A lift's thrust housing swings on two 20 mm trunnions, and a cheek on either side holds the trunnion's spherical bearing, 35 mm in diameter with a 12 mm outer ring. From the trunnion's axis, the steel wall that carries the cheek lies 55 mm behind. The wall has three M8 threads, 65, 120 and 175 mm above the axis. An upward jack screw, 43 mm behind the axis, meets the cheek 45 mm below it; it sets the height and bears the load, up to 15 kN downward for each cheek. A moving carriage passes 108 mm in front of the wall. Along the axis, the cheek may start 2 mm from the housing. Output is 160 a year.

The jack screw takes the vertical load, so the wall screws only have to stop the cheek from tipping. The tipping moment is 15 kN × 43 mm = 645 N m. With the screws 110, 165 and 220 mm above the foot, the top one sees about 1.6 kN, which is light work for an M8.

The cheek is milled from an S355 block, 24 mm thick, twice the bearing ring's width. The bore is 34.96 mm, a press fit, and runs right through with a lead-in at both faces, so the bearing can enter from either side.

Around the bore the cheek reaches 32 mm past the axis, 21 mm clear of the carriage. Above, it narrows to a 40 mm deep column along the wall, and three 9 mm holes run through it for long screws that can still shift while the height is set.

CAD program (FreeCAD, mm):

```python
"""Thrust cheek. About its trunnion, with +y up."""

import FreeCAD as App
import Part
from FreeCAD import Vector


def row(middle, pitch, count):
    return [middle + pitch * (k - (count - 1) / 2) for k in range(count)]


WALL_X, WALL_T = 475, 10
WALL_FACE = WALL_X + WALL_T
GE20_D = 35  # ISO 12240-1
PRESS = 0.04
LIFT_X = 540
THRUST_PIN_Z = 45
CHEEK_T = 24
CHEEK_DEPTH = 40
CHEEK_SCREWS = row(120, 55, 3)
CLEAR = {3: 3.4, 4: 4.5, 5: 5.5, 6: 6.6, 8: 9, 10: 11, 12: 13.5}
X = Vector(1, 0, 0)


def plate(points, t):
    """A plate through (u, v) or (u, v, corner radius)."""
    corners = [Vector(p[0], p[1], -t / 2) for p in points]
    solid = Part.Face(Part.makePolygon(corners + corners[:1])).extrude(Vector(0, 0, t))
    for u, v, radius in (p for p in points if len(p) > 2):
        corner = [e for e in solid.Edges if e.CenterOfMass.distanceToPoint(Vector(u, v, 0)) < 0.001]
        solid = solid.makeFillet(radius, corner)
    return solid


def seat(d, t, lead=0.8):
    """Bore with a lead-in chamfer at both faces."""
    tools = [Part.makeCylinder(d / 2, t, Vector(0, 0, -t / 2))]
    for side in (1, -1):
        base = Vector(0, 0, side * (t / 2 - lead))
        tools.append(Part.makeCone(d / 2, d / 2 + lead, lead, base, Vector(0, 0, side)))
    return tools


SWIVEL_BORE = GE20_D - PRESS


def swivel_plate(points):
    solid = plate(points, CHEEK_T)
    for tool in seat(SWIVEL_BORE, CHEEK_T, 0.5):
        solid = solid.cut(tool)
    return solid


wall, crown = WALL_FACE - LIFT_X, CHEEK_SCREWS[-1] + 20
part = swivel_plate([
    (wall, -THRUST_PIN_Z),
    (32, -THRUST_PIN_Z, 25),
    (32, 26, 25),
    (wall + CHEEK_DEPTH, 44, 14),
    (wall + CHEEK_DEPTH, crown),
    (wall, crown),
])
for y in CHEEK_SCREWS:
    part = part.cut(Part.makeCylinder(CLEAR[8] / 2, CHEEK_DEPTH + 2, Vector(wall - 1, y, 0), X))

result = part.removeSplitter()
Part.show(result)
```
